Sheets for the 8 mm high stator core of a small three-phase tachometer, whose six-pole rotor is 33.2 mm across and turns at up to 3,000 rpm. The core centres in a 71 mm bore and is set in angle by three M3 studs at radius 31.5, at 40, 160 and 280 degrees; it has 18 slots, one of them at zero. Hall latches 3.8 mm wide and 1.5 mm thick must lie right at the rotor at 60, 100 and 140 degrees, and each core takes 16 sheets, 24,000 a year.

At 3,000 rpm the field alternates at 150 Hz, for which 0.5 mm M400-50A is thin enough. A three-station progressive die stamps 24,000 a year with every slot in the same place, and that place sets the signals' timing.

A full disc of 71 mm would be mostly idle steel. I keep a 55 mm ring with three ears 8 mm wide: their tips centre the core with 0.07 mm of play, and 3.2 mm holes pass the studs.

The bore is 34 mm, which leaves a gap of 0.4 mm to the rotor. Teeth are 2 mm wide, with 3 mm of steel behind the slots. Fifteen slots have 1.5 mm mouths. The three for the latches open to 3.9 mm, without tooth tips, so a latch drops in at the bore where the field is strongest.

The model, in CadQuery:

```python
"""Tacho lamination."""

import math
import cadquery as cq

SPIGOT_PLAY = 0.07  # on the diameter, of the ears' tips in the 71 mm bore
POST_ANGLES = (40, 160, 280)
TACHO_SEAT = 71
STUD_R = 31.5
SLOTS = 18
SHEET_T = 0.5
TACHO_D, TACHO_BORE, EAR_W, EAR_HOLE = 55, 34, 8, 3.2
TACHO_SLOT_TOP, TACHO_SLOT_FLOOR, TACHO_TOOTH_W, TACHO_MOUTH = 17.7, 24.5, 2, 1.5
HALL_ANGLES = (60, 100, 140)
HALL_MOUTH = 3.9  # 94 mT reach the chip, which needs 20 at the most


def tan(degrees):
    return math.tan(math.radians(degrees))


def polar(r, angle):
    return cq.Vector(r * math.cos(math.radians(angle)), r * math.sin(math.radians(angle)), 0)


def slot_half_width(x, tooth):
    return x * tan(180 / SLOTS) - tooth / 2 / math.cos(math.pi / SLOTS)


def slot_floor_radius(floor, tooth):
    flank = math.sin(math.pi / SLOTS)
    return (floor * flank - tooth / 2) / (1 + flank)


def slot_outline(top, floor, tooth):
    """One round-bottomed slot on the x axis, between teeth with parallel flanks."""
    radius, half = slot_floor_radius(floor, tooth), slot_half_width(top, tooth)
    left, right = (cq.Vector(floor - radius, 0, 0) + polar(radius, side * (90 + 180 / SLOTS)) for side in (-1, 1))
    return (
        cq.Workplane("XY")
        .moveTo(right.x, right.y)
        .lineTo(top, half)
        .lineTo(top, -half)
        .lineTo(left.x, left.y)
        .threePointArc((floor, 0), (right.x, right.y))
        .close()
    )


def slot_punch(bore, top, floor, tooth, mouth):
    """A slot with its mouth, which reaches into the bore."""
    opening = cq.Workplane("XY").center(bore / 2, 0).rect(2 * (top - bore / 2) + 1, mouth).extrude(SHEET_T)
    return slot_outline(top, floor, tooth).extrude(SHEET_T).edges("|Z").edges("<X").fillet(0.25).union(opening)


TACHO_SLOT = (TACHO_SLOT_FLOOR, TACHO_TOOTH_W)
SLOT_ANGLES = [k * 360 / SLOTS for k in range(SLOTS)]


def tacho_outline():
    """A ring with three ears, whose tips centre it."""
    return (
        cq.Workplane("XY")
        .polarArray(TACHO_SEAT / 2, POST_ANGLES[0], 360, len(POST_ANGLES))
        .box(TACHO_SEAT, EAR_W, SHEET_T, centered=(True, True, False))
        .intersect(cq.Workplane("XY").circle((TACHO_SEAT - SPIGOT_PLAY) / 2).extrude(SHEET_T))
        .union(cq.Workplane("XY").circle(TACHO_D / 2).extrude(SHEET_T))
        .edges("|Z")
        .filter(lambda e: any(abs(abs(e.Center().dot(polar(1, a + 90))) - EAR_W / 2) < 0.01 for a in POST_ANGLES))
        .fillet(1)
    )


def tacho_slots():
    """Every slot's punch, in its place; those of the Hall latches are open to the bore."""
    return [
        slot_punch(TACHO_BORE, TACHO_SLOT_TOP, *TACHO_SLOT, HALL_MOUTH if a in HALL_ANGLES else TACHO_MOUTH)
        .rotate((0, 0, 0), (0, 0, 1), a)
        for a in SLOT_ANGLES
    ]


lamination = tacho_outline().cut(cq.Workplane("XY").circle(TACHO_BORE / 2).extrude(SHEET_T))
for slot in tacho_slots():
    lamination = lamination.cut(slot)
ear_holes = (
    cq.Workplane("XY")
    .pushPoints([polar(STUD_R, a).toTuple()[:2] for a in POST_ANGLES])
    .circle(EAR_HOLE / 2)
    .extrude(SHEET_T)
)

result = lamination.cut(ear_holes)
```
